Objects held in a robot hand press against its palm, and this pad keeps them from slipping, above all along the hand's length. It lies in a shallow tray in the hard palm cover.

x runs toward the thumb and z toward the fingertips. The tray's floor is flat, and its side edges lie at x −36 and 31, with corners of about 2 mm radius. The lower edge climbs from z 42.5 on the left to 52.5 at x 7, and ends at 51. The upper edge runs from 75 through 82.5 at x 7 to 78. These edges already allow for 0.15 mm of play all round.

The palm's curved skin stands 3.8 mm in front of the floor in mid palm and as little as 0.6 mm at the thumb-side edge. The pad should carry on that curve and stand no more than 2 mm proud. Skin grease and indoor dust are normal. We make 200 hands a year, one pad in each.

To stop sliding along the hand, the grip needs edges that run across it. I give the pad five ribs from side to side, 1.2 mm high, with rounded crests and grooves. They follow the slant of the tray's upper and lower edges, so no rib is cut off. Toward both sides they fade to about 0.25 mm, so the pad meets the cover with hardly a step to catch on.

Between the ribs the face carries on the palm's own curve. That leaves 3.8 mm of rubber in mid palm, enough to give under an object, and as little as 0.6 mm at the thumb-side edge.

NBR stands up to skin grease. The back is quite flat, which gives the bond a full face and lets the mould part there: one half holds the whole shape, the other is a plain plate. A simple press mould like that is affordable at 200 a year.

CAD program (build123d, mm):

```python
"""Palm pad."""

import math
from bisect import bisect
from build123d import *

PALM_ROWS = [  # z, left, right, front, back, fullness, height of the ball of the thumb
    (0.4, -24.3, 24.3, -24.3, 24.3, 2, 0),
    (3, -28.8, 31.5, -24.3, 24, 2.15, 0.3),
    (6, -32.6, 35.8, -23.9, 23.4, 2.4, 1.4),
    (14, -38.6, 37.4, -22.5, 22, 3, 3.8),
    (24, -41.5, 37.7, -21, 21, 3.5, 5.4),
    (35, -42.4, 37.7, -19.8, 20.3, 3.9, 6.2),
    (45, -43, 37.5, -19, 20, 4, 5.2),
    (53, -43.5, 37.5, -18.3, 20, 4, 1.2),
    (62, -44, 37.6, -18, 20, 4, 0),
    (72, -44.3, 37.4, -18, 20, 4, 0),
    (80, -44.4, 37.3, -17.5, 19, 4, 0),
    (86, -44.4, 37.2, -15.5, 16.8, 4, 0),
    (90, -44.2, 36.9, -11.5, 14, 4, 0),
    (92.5, -43.8, 36.2, -6.5, 10, 4, 0),
]
THENAR_X, THENAR_SPREAD = 13, 15
RIB_X = (-36, -25, -13, -4, 7, 21, 31)
RIB_LINES = [  # heights of the pad's lower edge, its four grooves and its upper edge at RIB_X
    (42.5, 43, 45.5, 50.5, 52.5, 51.8, 51),
    (47.5, 48.5, 51.5, 56, 57.5, 55.3, 53.5),
    (55, 56.5, 60, 63, 64, 61.5, 59.5),
    (63, 64.5, 67.5, 70, 70.8, 68.7, 67),
    (70, 71, 74.5, 77, 77.5, 75, 73.5),
    (75, 75.8, 80, 82, 82.5, 79, 78),
]
RIB_H, PAD_BACK = 1.2, -14.2


def between(rows, stations, s):
    """The row at s, on curves that pass through the given rows and never overshoot them."""
    rates = [[(v - u) / (t1 - t0) for u, v in zip(a, b)] for a, b, t0, t1 in zip(rows, rows[1:], stations, stations[1:])]
    slopes = [rates[0], *([2 * p * q / (p + q) if p * q > 0 else 0 for p, q in zip(a, b)] for a, b in zip(rates, rates[1:])), rates[-1]]
    k = min(max(bisect(stations, s) - 1, 0), len(rows) - 2)
    h = stations[k + 1] - stations[k]
    t = (s - stations[k]) / h
    return [(1 + 2 * t) * (1 - t) ** 2 * a + t * (1 - t) ** 2 * h * p + t * t * (3 - 2 * t) * b + t * t * (t - 1) * h * q for a, b, p, q in zip(rows[k], rows[k + 1], slopes[k], slopes[k + 1])]


def thenar(x):
    return math.exp(-abs((x - THENAR_X) / THENAR_SPREAD) ** 3)


def palm_front(x, z):
    """y of the palm's face."""
    _, left, right, front, _, n, ball = between(PALM_ROWS, [row[0] for row in PALM_ROWS], z)
    return (front - ball * thenar(x)) * (1 - abs((2 * x - left - right) / (right - left)) ** n) ** (1 / n)


def pad_outline(grow=0.0):
    """The ribbed pad seen from the front, (x, z)."""
    stations = [RIB_X[0] - grow, *RIB_X[1:-1], RIB_X[-1] + grow]
    with BuildSketch(mode=Mode.PRIVATE) as outline:
        with BuildLine():
            lower = Spline(*[(x, z - grow) for x, z in zip(stations, RIB_LINES[0])])
            upper = Spline(*[(x, z + grow) for x, z in zip(stations, RIB_LINES[-1])])
            Line(lower @ 0, upper @ 0)
            Line(lower @ 1, upper @ 1)
        make_face()
        fillet(outline.vertices(), 2 + grow)
    return outline.sketch


def pad_prism(grow, back):
    return Solid.extrude((Plane.XZ.offset(-back) * pad_outline(grow)).face(), Vector(0, -14, 0))


def rib_section(x):
    """The pad's section at x: the ribs ride on the palm's face and fade toward both sides."""
    lines = between(list(zip(*RIB_LINES)), RIB_X, x)
    height = RIB_H * (1 - abs((2 * x - RIB_X[0] - RIB_X[-1]) / (RIB_X[-1] - RIB_X[0] + 2)) ** 8)
    wave = [(low + (high - low) * part, height * rise) for low, high in zip(lines, lines[1:]) for part, rise in ((0, 0), (0.25, 0.7), (0.5, 1), (0.75, 0.7))]
    points = [Vector(x, palm_front(x, z) - rise, z) for z, rise in [(lines[0] - 1.2, 0), *wave, (lines[-1], 0), (lines[-1] + 1.2, 0)]]
    corners = [points[-1], Vector(x, PAD_BACK + 3, points[-1].Z), Vector(x, PAD_BACK + 3, points[0].Z), points[0]]
    return Wire([Edge.make_spline(points, parameters=list(range(len(points)))), *(Edge.make_line(a, b) for a, b in zip(corners, corners[1:]))])


first, width = RIB_X[0] - 0.5, RIB_X[-1] - RIB_X[0] + 1
with BuildPart() as pad:
    add(Solid.make_loft([rib_section(first + width * k / 16) for k in range(17)]))
    add(pad_prism(0, PAD_BACK), mode=Mode.INTERSECT)

result = pad.part
```
